Each pot rest of a camping stove swings between two cheeks on the stove's lid. This piece is the left cheek and its fixing to the lid.

- Datum: the centre of the lid's flat top. The flat is a ring from 39 to about 46 mm off the axis, in 0.6 mm steel.
- The rivet lies 42.3 mm out and 8 mm up, square to the radius.
- The rest is 1.5 mm thick and centred on the radius. The cheek bears on its side.
- The rivet is tubular, 2.5 mm across with a 3.8 mm head. Its 3.5 mm grip takes in the rest and both cheeks, and the setting tool needs access from outside.
- Nothing may rise more than 7 mm above the rivet, where pots stand.
- Each hinge is pulled up with 22 N. A dragged pot adds 8.3 N sideways, 33 mm outboard of the rivet and 13 mm above it.
- It works at 400 °C.
- Three per stove: 90,000 a year.

The rivet's grip settles the thickness: 3.5 less 1.5 mm, shared by two cheeks, is 1 mm each. The piece is a bent angle of stainless steel 304. The cheek stands against the rest, and the foot runs away from it, which leaves the outer face free for the riveting tool.

The cheek is 6.6 mm wide and rounded about a 2.6 mm hole, so it ends 3.3 mm above the rivet. The direct sideways share bends it by 8.3/2 × 6 = 25 N mm. On a modulus of 6.6 × 1²/6 = 1.1 mm³ that is 23 MPa. The upward pull on the foot and the twist from the pot's overhang come on top and have to be tested.

The foot curves with the flat ring and is about 9 mm long beyond the bend, room for a 3 mm spot weld. Its narrow width is set by the ring.

A progressive die pierces, notches, bends and parts it. The inside bend radius equals the thickness, and the hole is well clear of the bend. Tumbling rounds the edges.

The model, in CadQuery:

```python
"""Left lug. Its origin is the centre of the lid's flat top."""

from math import cos, radians, sin, tan
import cadquery as cq

PIVOT_R = 42.3
PIVOT_H = 8
LUG_T = 1
LUG_W, LUG_BEND_R = 6.6, 1
LUG_FOOT_ANGLE, LUG_FOOT_R = 16, 12
SUPPORT_T = 1.5
RIVET_HOLE = 2.6
CHEEK = SUPPORT_T / 2  # inner face of a lug, from the hinge's middle
FOOT_START = CHEEK + LUG_T + LUG_BEND_R


def polar(radius, angle):
    return radius * cos(radians(angle)), radius * sin(radians(angle))


def lug_foot():
    """The foot, which follows the lid's flat ring: out along its outer edge, back along the inner."""
    inner, outer = PIVOT_R - LUG_W / 2, PIVOT_R + LUG_W / 2
    knee = inner * tan(radians(LUG_FOOT_ANGLE / 2))
    ends = [polar(r, LUG_FOOT_ANGLE) for r in (outer, inner)]
    knees = cq.selectors.BoxSelector((inner - 1, knee - 1, -1), (outer + 1, knee + 1, LUG_T + 1))
    return (
        cq.Workplane("XY")
        .polyline([(outer, FOOT_START), (outer, knee), *ends, (inner, knee), (inner, FOOT_START)])
        .close()
        .extrude(LUG_T)
        .edges("|Z")
        .edges(knees)
        .fillet(LUG_FOOT_R)
    )


# bend and cheek
bend_h = LUG_BEND_R + LUG_T
outer_mid, inner_mid = [
    (FOOT_START + x, bend_h + y) for x, y in (polar(bend_h, 225), polar(LUG_BEND_R, 225))
]
lug = (
    cq.Workplane("YZ", origin=(PIVOT_R, 0, 0))
    .moveTo(FOOT_START, 0)
    .threePointArc(outer_mid, (CHEEK, bend_h))
    .lineTo(CHEEK, PIVOT_H)
    .lineTo(CHEEK + LUG_T, PIVOT_H)
    .lineTo(CHEEK + LUG_T, bend_h)
    .threePointArc(inner_mid, (FOOT_START, LUG_T))
    .close()
    .extrude(LUG_W / 2, both=True)
)

pivot = cq.Workplane("XZ", origin=(PIVOT_R, CHEEK, PIVOT_H))
result = (
    lug.union(lug_foot())
    .union(pivot.circle(LUG_W / 2).extrude(-LUG_T))
    .cut(pivot.circle(RIVET_HOLE / 2).extrude(-LUG_T))
)
```
